Eight fine wires run through the hollow motor shaft of a robot joint. The shaft spins at 1,515 rpm while the joint's output turns at a quarter turn a second. This part turns with the output, shields the wires and carries the output's encoder ring at the rear. Distances run rearward from a stop lip in the output flange, which is open 15 mm. The flange's 16.5 mm bore reaches from 0 to 7.5 mm, with two M2.5 set screws at 1.3 mm. The shaft's bore is 20 mm. A ball bearing of 17 mm bore lies from 82.9 to 86.9 mm. The encoder ring, 29.2 mm outside, 16.5 mm inside and 1.2 mm thick, has its track face at 89.9 mm. The sensor lies 0.5 mm behind that face. The motor's encoder ring, 30.2 mm inside, spins round this one, and its carrier spins from 87.4 mm forward. The part must draw out to the rear for service. A year takes 240.

Everything in front of the bearing has to pass through its 17 mm bore, so the diameters grow toward the rear: 16.48 mm for the tube, 16.98 mm for the journal, then a 29.2 mm disc for the encoder ring. A short cone leads the journal into the bearing.

The bore matches the flange's 15 mm, so the wires meet no step, and its edges are broken by 0.2 mm. That leaves a wall of 0.74 mm and 1.8 mm of air to the spinning shaft. Even in 7075-T6, so thin a wall bears the set screws only if they are tightened lightly. At 0.5 N m each would press with some 1,000 N, or 566 MPa under its 1.5 mm point, against a yield of about 500 MPa; the dented tube would then jam in the flange when drawn out. At 0.05 N m it's 100 N and 57 MPa, and low-strength thread locker keeps the screws there.

The disc is only 0.8 mm thick, which leaves 0.5 mm to the spinning carrier, with a 16.46 mm spigot to centre the ring for bonding. The tube ends 0.2 mm short of the track face, so it can't touch the sensor. All features are round, so the part is reamed and turned from bar.

The part in FreeCAD (millimetres):

```python
"""Long cable tube. Keeps the wires off the shaft, and is the hub of the output's encoder ring. It slides in from the rear, through its ball bearing, up to the flange's lip. The lip is at z = 12.3, and the rear lies toward -z."""

import FreeCAD as App
import Part
from FreeCAD import Vector

FIT = 0.04
CLOSE = 0.02
PLATE_T, SPIGOT_H = 3, 1.5
SPIGOT_GAP = 0.5  # beyond each spigot of the bearing plate, so that only its flange seats
SPRING_ROOM = 1.5
TUBE_WALL = 0.75
TUBE_EDGE = 0.2
TUBE_TOP = 12.3
BRAKE_FOOT = 3.5
HUB_END = 3
SHAFT_END = 8
TUBE_END, TUBE_DISC, TUBE_BEARING_W = 0.2, 2, 4
POST_H = 11
OUTPUT_RING = (29.2, 16.5)
RING_T = 1.2
SENSOR_H = 0.9
AIR_GAP = 0.5

# What the hollow shaft decides. The large and the middle module differ only in its length.
bearing_w = 7
tube_bore = 15
tube_journal = 17
gear_len = 25
stator_len = 24

plate_z = -gear_len - PLATE_T
stator_top = plate_z - SPIGOT_H - SPIGOT_GAP
stator_end = stator_top - stator_len
floor_z = stator_end - 1
back_z = floor_z - bearing_w - SPRING_ROOM - 1
board_z = back_z - BRAKE_FOOT - POST_H
track_z = board_z + SENSOR_H + AIR_GAP
tube_d = tube_bore + 2 * TUBE_WALL


def chamfered(outline):
    """The corners of an outline; a third number at a corner is its chamfer."""
    points = []
    for before, (r, z, *size), after in zip(outline[-1:] + outline[:-1], outline, outline[1:] + outline[:1]):
        corner = Vector(r, 0, z)
        if size:
            for other in (before, after):
                points.append(corner + (Vector(other[0], 0, other[1]) - corner).normalize() * size[0])
        else:
            points.append(corner)
    return points


bore, rim, journal = tube_bore / 2, (tube_d - CLOSE) / 2, (tube_journal - CLOSE) / 2
spigot, disc = (OUTPUT_RING[1] - FIT) / 2, OUTPUT_RING[0] / 2
rear, seat, back, front, lead = (round(track_z + z, 2) for z in (TUBE_END, RING_T, TUBE_DISC, HUB_END + TUBE_BEARING_W, SHAFT_END - 0.2))
outline = [(bore, rear, TUBE_EDGE), (spigot, rear, TUBE_EDGE), (spigot, seat), (disc, seat), (disc, back), (journal, back), (journal, front),
           (rim, lead), (rim, TUBE_TOP, 0.3), (bore, TUBE_TOP, TUBE_EDGE)]

points = chamfered(outline)
profile = Part.Face(Part.makePolygon(points + points[:1]))

result = profile.revolve(Vector(0, 0, 0), Vector(0, 0, 1), 360)
Part.show(result)
```
